The upper arm of a small robot ends in a fork, and this removable right side closes it once the forearm's journal is in place. Measured from the shoulder axis (x forward, z up) and to the right of the arm's middle plane, it joins the arm at 20 mm from z = 84 up, holds a 65 mm bearing, 7 mm wide, at z = 290 between 53 and 60 mm, clears a forearm hub that turns out to 49 mm, and carries a plastic cover at 72 mm on M3 screws at (35.5, 248), (−46, 262), (22.5, 137) and (−58, 140), as well as an M8 × 0.75 gauge guide seated at 58.5 mm at (21, 253.6). The elbow can push on the bearing with 1,000 N, a cable harness runs inside, held by a bracket at 62 mm on M3 screws at (−28, 220) and (−28, 232) and earthed at 62 mm under an M4 screw at (14, 218), and 3,000 are needed a year.

A hollow side with 4.5 mm walls, open toward the arm and toward the cover, suits a gravity die with sand cores. The alloy is A356, treated to T6 before machining.

The bearing has to line up with a reducer in the other half of the fork, so position matters more than strength: 1,000 N on a 65 × 7 mm seat is only 2.2 MPa. Two 4 mm pin holes, 94 mm apart, locate the joint. The bearing seat is bored from the joint side, in the same set-up as those holes, so it runs true to them.

Five M5 screws clamp the joint through 16 mm of metal, with heads sunk below the cover face. A 76 mm boss leaves 5.5 mm round the bearing, save where the gauge guide's seat cuts into its last 1.5 mm and leaves 2.5 mm. The inner cheek stands at 50 mm, which clears the hub by 1 mm.

CAD program (FreeCAD, mm):

```python
"""Arm side."""

import math
import FreeCAD as App
import Part
from FreeCAD import Vector

ARM_LENGTH = 290  # A2 to A3
ELBOW = (0, ARM_LENGTH)  # A3 in the link arm
STOCK = 1.5  # on cast faces that are machined
PRINT = 22  # length of a core print
FORK_FILLET = 8  # between a cheek and the floor of its fork
LEAD_IN = 0.5
POINT = 140  # of a carbide drill
PITCH = {2.5: 0.45, 3: 0.5, 4: 0.7, 5: 0.8, 6: 1, 8: 0.75, 12: 1, 16: 1.5}
TAP_DRILL = {2.5: 2.05, 3: 2.5, 4: 3.3, 5: 4.2, 6: 5, 8: 7.25, 12: 11, 16: 14.5}
CLEAR = {2.5: 2.9, 3: 3.4, 4: 4.5, 5: 5.5, 6: 6.6, 8: 9}
Y_AXIS = Vector(0, 1, 0)


def about(at, offsets, angle=0.0):
    c, s = math.cos(math.radians(angle)), math.sin(math.radians(angle))
    return [(at[0] + u * c - v * s, at[1] + u * s + v * c) for u, v in offsets]


BEARING = {"6810": (50, 65, 7, 52)}
BELT = {"A3": (5, 400, 140.2)}
HUB_ARC, ELBOW_ARC = (175, 270, 380), (-9, 90, 168)  # start, middle and end of the outline's two arcs
ELBOW_GAP, ELBOW_SEAM = 50, 72  # from the middle to a cheek, and to its cover
SIDE_SEAM, SIDE_FOOT = -20, 84  # y and z of the joint with the right side
ARM_WALL = 4.5
ARM_LEVELS = (63, 90, 125, 175, 235)
ARM_RIDGE = (70, 52, (45, 37, 35, 36, 43), (-79, -80, -79, -75, -66))
ARM_EDGE = (65, 48.5, (37, 30, 29.5, 33, 40.5), (-71, -69, -66, -62, -56))
WAIST_CENTRE = (-18, 171)
WAIST = [(61, 90), (63, 72), (66, 61), (75, 51), (89, 47), (110, 49)]  # radius, y
FORK_FLOOR = [(58, 125), (27, 173), (13, 192.5), (-2, 201), (-16, 195.5), (-30, 188.7), (-60, 172), (-95, 153)]
ELBOW_SCREWS = [(35.5, 248), (-46, 262), (22.5, 137), (-58, 140)]
SIDE_SCREWS = [(22, 101), (-60, 101), (-4, 192), (21, 170), (-56, 152)]
SIDE_SEAT = -36  # under their heads
SIDE_PINS, SIDE_PIN_DEPTH = [(25, 146), (-67, 128)], 6.5  # a dowel and a diamond pin
A3_BEARING_Y = -53
A3_BOSS = 76
A3_LEAN = -7  # of the belt
A3_MOTOR = about(ELBOW, [(0, -BELT["A3"][2])], A3_LEAN)[0]
ARM_BRACKET, ARM_BRACKET_Y = (-28, 226), -62
ARM_EARTH, ARM_EARTH_Y = (14, 218), -62
A3_GAUGE = about(ELBOW, [(42, 0)], -60)[0]
GAUGE_SEAT = {"A3": -58.5}
GAUGE_THREAD = (8, 8)
GAUGE_HEAD = (12, 8)
BRACKET_PITCH = 12


def point(spot, y):
    """The place of a spot (x, z) at a level along Y."""
    return Vector(spot[0], y, spot[1])


def path(*points):
    return [Part.LineSegment(a, b).toShape() for a, b in zip(points, points[1:])]


def spline(points, tangents=None):
    curve = Part.BSplineCurve()
    if tangents:
        curve.interpolate(Points=points, InitialTangent=tangents[0], FinalTangent=tangents[1])
    else:
        curve.interpolate(points)
    return curve.toShape()


def turned(profile, spot):
    """A round body along Y from its outline of (diameter, level)."""
    rim = [(0, profile[0][1]), *(p for p in profile if p[0]), (0, profile[-1][1])]
    points = [Vector(spot[0] + d / 2, level, spot[1]) for d, level in rim]
    return Part.Face(Part.makePolygon(points + points[:1])).revolve(point(spot, 0), Y_AXIS, 360)


def rod(d, a, b, spot):
    return Part.makeCylinder(d / 2, abs(b - a), point(spot, min(a, b)), Y_AXIS)


def box(a, b, u, v):
    return Part.makeBox(u[1] - u[0], abs(b - a), v[1] - v[0], Vector(u[0], min(a, b), v[0]))


def lug(d, a, b, spot, toward, reach=14):
    """A screw boss with a web that ties it to the wall that lies away from a point."""
    angle = math.degrees(math.atan2(spot[1] - toward[1], spot[0] - toward[0]))
    p = [point(q, a) for q in about(spot, [(0, d / 2), (-d / 2, 0), (0, -d / 2), (reach, -d / 2), (reach, d / 2)], angle)]
    outline = Part.Wire([Part.Arc(*p[:3]).toShape(), *path(*p[2:], p[0])])
    return Part.Face(outline).extrude(Vector(0, b - a, 0))


def holes(side, spots, face, d, depth, kind="drill", above=0.5):
    """Holes from one side (1 or -1 along Y): drilled, tapped (to that depth of thread), reamed, or spot-faced flat."""
    # diameters and depths below the face
    if kind == "flat":
        outline = [(d, -above), (d, depth)]
    else:
        core, deep = {"drill": (d, depth), "ream": (d - 0.2, depth + 1), "tap": (TAP_DRILL.get(d), depth + 2 * PITCH.get(d, 0))}[kind]
        shoulder = [(d, depth), (core, depth)] if core < d else []
        outline = [(d, -above), *shoulder, (core, deep), (0, deep + core / 2 / math.tan(math.radians(POINT / 2)))]
    return [turned([(w, face - side * h) for w, h in outline], spot) for spot in spots]


def seat(side, spot, d, floor, mouth):
    """A round seat milled down to its floor, with a lead-in at its mouth."""
    return [turned([(d, floor),
                    (d, mouth - side * LEAD_IN),
                    (d + 2 * LEAD_IN + 0.4, mouth + side * 0.2)], spot)]


def flat(side, level, top, u, v):
    """A face milled over a rectangle."""
    return [box(level, top + side, u, v)]


def tapped(side, spots, face, d, depth):
    return holes(side, spots, face, d, depth, "tap")


def spot_faces(side, spots, level, d, above):
    return holes(side, spots, level, d, 0, "flat", above)


def fork(floor, half, top, radius, lower=0.0):
    """The gap between two cheeks, over a floor that is rounded into them."""
    points = [Vector(x, -half, z - lower) for x, z in floor]
    edges = [spline(points), *path(points[-1], Vector(floor[-1][0], -half, top), Vector(floor[0][0], -half, top), points[0])]
    gap = Part.Face(Part.Wire(edges)).extrude(Vector(0, 2 * half, 0))
    return gap.makeFillet(radius, [e for e in gap.Edges if isinstance(e.Curve, Part.BSplineCurve)])


def bracket_boss(spot, level):
    x, z = spot
    boss = box(-52, level, (x - 6, x + 6), (z - 12, z + 12))
    return boss.makeFillet(5, [e for e in boss.Edges if e.BoundBox.YLength > 1])


def polar(r, angle, y, z=0):
    return Vector(r * math.cos(math.radians(angle)), y, z + r * math.sin(math.radians(angle)))


def arm_outline(y, wall):
    """The link arm from the side: an arc round each axis, and a curve between them in front and behind."""
    f = abs(y) / ELBOW_SEAM
    hub, elbow = (a + (b - a) * f - wall for a, b in zip(ARM_RIDGE[:2], ARM_EDGE[:2]))
    front, rear = ([Vector(a + (b - a) * f + way * wall, y, z) for a, b, z in zip(ARM_RIDGE[k], ARM_EDGE[k], ARM_LEVELS)]
                   for k, way in ((2, -1), (3, 1)))
    top = [polar(elbow, a, y, ARM_LENGTH) for a in ELBOW_ARC]
    low = [polar(hub, a, y) for a in HUB_ARC]
    return Part.Wire([spline([low[2], *front, top[0]], [polar(1, HUB_ARC[2] + 90, 0), polar(1, ELBOW_ARC[0] + 90, 0)]),
                      Part.Arc(*top).toShape(),
                      spline([top[2], *rear[::-1], low[0]], [polar(1, ELBOW_ARC[2] + 90, 0), polar(1, HUB_ARC[0] + 105, 0)]),
                      Part.Arc(*low).toShape()])


def arm_body(half, wall=0.0):
    """The right half of the link arm, from its ridge, with its waist cut; with a wall, the room in it."""
    x, z = WAIST_CENTRE
    body = Part.makeLoft([arm_outline(-half, wall), arm_outline(0, wall)], True, True)
    rim = [Vector(x + r - wall, wall - y, z) for r, y in WAIST]
    beyond = path(rim[-1], Vector(x + 270, rim[-1].y, z), Vector(x + 270, -120, z), Vector(rim[0].x, -120, z), rim[0])
    outline = Part.Wire([spline(rim, [Vector(0.1, 1, 0), Vector(1, 0, 0)]), *beyond])
    waist = Part.Face(outline).revolve(Vector(x, 0, z), Y_AXIS, 180)
    return body.cut(waist)


def arm_core():
    bearing, seam = BEARING["6810"], ELBOW_SEAM + STOCK
    core = arm_body(seam + PRINT, ARM_WALL)
    core = core.cut(fork([(x - 1.5 * (x > 20), z) for x, z in FORK_FLOOR], ELBOW_GAP + 5, 380, 11, ARM_WALL + 0.5))
    # boss for the A3 bearing
    core = core.cut(rod(A3_BOSS, -45, A3_BEARING_Y - bearing[2], ELBOW))
    # lugs for the cover
    core = core.cut([lug(11, -52, -seam, spot, (-15, spot[1]), 12) for spot in ELBOW_SCREWS])
    # lugs for the screws and dowels of the right side
    core = core.cut([lug(13, -4, SIDE_SEAT - STOCK if z > 110 else -60, (x, z), A3_MOTOR if z > 180 else (A3_MOTOR[0], z), 21)
                     for x, z in SIDE_SCREWS])
    core = core.cut([lug(10, -8, -32, spot, (-20, spot[1]), 12) for spot in SIDE_PINS])
    # the boss for the cable bracket
    core = core.cut(bracket_boss(ARM_BRACKET, ARM_BRACKET_Y))
    # bosses for the earth lugs and the mastering cartridge
    return core.cut([rod(12, -52, ARM_EARTH_Y - STOCK, ARM_EARTH), rod(17, -52, GAUGE_SEAT["A3"] - STOCK, A3_GAUGE)])


def side_block(y, near, far):
    """All that lies to the right of y, above a drafted floor."""
    points = [Vector(-120, *p) for p in ((y, near), (-120, far), (-120, 400), (y, 400), (y, near))]
    return Part.Face(Part.makePolygon(points)).extrude(Vector(240, 0, 0))


def arm_side_casting():
    # It goes out to be heat-treated to T6 (yield 185 MPa) before it is machined.
    # The fillets of R1.5 in its inside corners are left out
    outside = arm_body(ELBOW_SEAM + STOCK).common(side_block(SIDE_SEAM + STOCK, SIDE_FOOT - STOCK, SIDE_FOOT - STOCK + 2.5))
    return outside.cut(fork(FORK_FLOOR, ELBOW_GAP, 365, FORK_FILLET)).cut(arm_core()).removeSplitter()


def arm_side_features():
    bearing = BEARING["6810"]
    mouth = A3_BEARING_Y - bearing[2]
    bracket_screws = about(ARM_BRACKET, [(BRACKET_PITCH / 2, 0), (-BRACKET_PITCH / 2, 0)], 90)
    gauge_wall = -GAUGE_SEAT["A3"] - ELBOW_GAP
    return [
        # joint face
        flat(1, SIDE_SEAM, SIDE_SEAM + 2, (-84, 46), (70, 215)),
        # lower edge
        flat(1, -56, SIDE_SEAM, (-84, 46), (SIDE_FOOT - 15.6, SIDE_FOOT + 0.4)),
        # dowels
        holes(1, SIDE_PINS, SIDE_SEAM, 4, SIDE_PIN_DEPTH, "ream"),
        # screws
        holes(1, SIDE_SCREWS, SIDE_SEAM, CLEAR[5], SIDE_SEAM - SIDE_SEAT + 0.5),
        # right cover face
        flat(-1, -ELBOW_SEAM, -ELBOW_SEAM - 2, (-72, 56), (102, 345)),
        # A3 bearing seat
        seat(-1, ELBOW, bearing[1], 0.5 - ELBOW_GAP, mouth),
        # screw seats
        spot_faces(-1, SIDE_SCREWS, SIDE_SEAT, 10, ELBOW_SEAM + SIDE_SEAT + 1),
        # right cover
        tapped(-1, ELBOW_SCREWS, -ELBOW_SEAM, 3, 8),
        # cable bracket
        tapped(-1, bracket_screws, ARM_BRACKET_Y, 3, 7.5),
        # earth lug seat
        spot_faces(-1, [ARM_EARTH], ARM_EARTH_Y, 14, 2),
        # earth lugs
        tapped(-1, [ARM_EARTH], ARM_EARTH_Y, 4, 7),
        # the seat of a mastering cartridge, and its thread through the wall
        spot_faces(-1, [A3_GAUGE], GAUGE_SEAT["A3"], GAUGE_HEAD[0] + 2, 11),
        tapped(-1, [A3_GAUGE], GAUGE_SEAT["A3"], GAUGE_THREAD[0], gauge_wall + 2 * PITCH[GAUGE_THREAD[0]]),
    ]


part = arm_side_casting()
for feature in arm_side_features():
    part = part.cut(feature)

result = part
Part.show(result)
```
